300,000 conductors a year are needed to carry 250 A from a breaker's supply terminals to its fixed contacts, one in each pole, and to help throw the contact open in a 25 kA short circuit. In mm from the middle of the breaker's back, y towards the line end and z out from the panel, the cable lug sits at z 24 on an M8 bolt at y 72, tightened to 12 N m; the base's floor is at z 4, an M4 screw comes up through it at y 36.5 and an M3 screw at y 61.5, and an 8 x 8 contact tip lies at y 34 on a surface at z 20.5, which also carries a steel arc runner from y 38.3 towards the line end. The moving arm above the tip leads the current away from the line end, the pole's channel is 23 wide, the whole pole may have 267 µΩ (50 W for the three at 250 A), and a cable's pull must not reach the contact.

The conductor has to do more than join two points: its current must oppose the arm's. From the terminal the strip drops to the floor, runs under the contact, and folds back at y 22, so the current under the arm flows towards the line end. The two currents then push the arm open, which a straight conductor wouldn't do. The upper leg stops 6.5 mm short of the terminal's riser, so the current can't skip the fold.

Copper strip of 22 x 3.5 carries 250 / 77 = 3.2 A/mm². The 80 mm or so between bolt and tip add 0.0175 x 0.08 / 77 = 18 µΩ.

It is pierced and folded in a progressive die, then silver plated for the bolted joint. The inside bend radius is 3, or 0.86 of the thickness.

The M3 and M4 threads are tapped in the strip itself, so these screws need no nuts. They hold it to the base at terminal and foot, and a cable's pull ends there.

CAD program (CadQuery, mm):

```python
"""Line conductor."""

import cadquery as cq

TERMINAL_Y = 72
FLOOR = 4
TERMINAL_Z, TERMINAL_W, TERMINAL_END, BOLT_HOLE = 24, 22, 81, 8.5  # M8 terminals for lugs with an 8.4 hole
LINE_T = 3.5
LINE_R = 3
STRAP_SCREW_D = 3
STRAP_SCREW_Y = 61.5
FOOT_SCREW_D = 4
FOOT_SCREW_Y = 36.5
DROP_Y, FOLD_Y, FOLD_TOP, FOLD_END = 55, 22, 20.5, 45  # outside sizes of the folded line conductor

# corners of the bends, on the inside and the outside of each
inner = [
    (DROP_Y, TERMINAL_Z - LINE_T),
    (DROP_Y - LINE_T, FLOOR + LINE_T),
    (FOLD_Y + LINE_T, FLOOR + LINE_T),
    (FOLD_Y + LINE_T, FOLD_TOP - LINE_T),
]
outer = [
    (DROP_Y - LINE_T, TERMINAL_Z),
    (DROP_Y, FLOOR),
    (FOLD_Y, FLOOR),
    (FOLD_Y, FOLD_TOP),
]

conductor = (
    cq.Workplane("YZ", origin=(-TERMINAL_W / 2, 0, 0))
    .polyline([
        (TERMINAL_END, TERMINAL_Z), outer[0], inner[1], inner[2], inner[3], (FOLD_END, FOLD_TOP - LINE_T),
        (FOLD_END, FOLD_TOP), outer[3], outer[2], outer[1], inner[0], (TERMINAL_END, TERMINAL_Z - LINE_T),
    ])
    .close()
    .extrude(TERMINAL_W)
)
for radius, corners in ((LINE_R, inner), (LINE_R + LINE_T, outer)):
    for y, z in corners:
        conductor = conductor.edges(cq.selectors.NearestToPointSelector((0, y, z))).fillet(radius)

# round the corners of both ends
conductor = (
    conductor.edges("|Z")
    .filter(lambda e: any(abs(e.Center().y - y) < 0.01 for y in (FOLD_END, TERMINAL_END)))
    .fillet(2)
)

terminal = cq.Workplane("XY", origin=(0, 0, TERMINAL_Z))
foot = cq.Workplane("XY", origin=(0, 0, FLOOR + LINE_T))
conductor = conductor.copyWorkplane(terminal).pushPoints([(0, TERMINAL_Y)]).hole(BOLT_HOLE, LINE_T)
conductor = conductor.copyWorkplane(terminal).pushPoints([(0, STRAP_SCREW_Y)]).hole(STRAP_SCREW_D, LINE_T)  # M3
conductor = conductor.copyWorkplane(foot).pushPoints([(0, FOOT_SCREW_Y)]).hole(FOOT_SCREW_D, LINE_T)  # M4

result = conductor
```
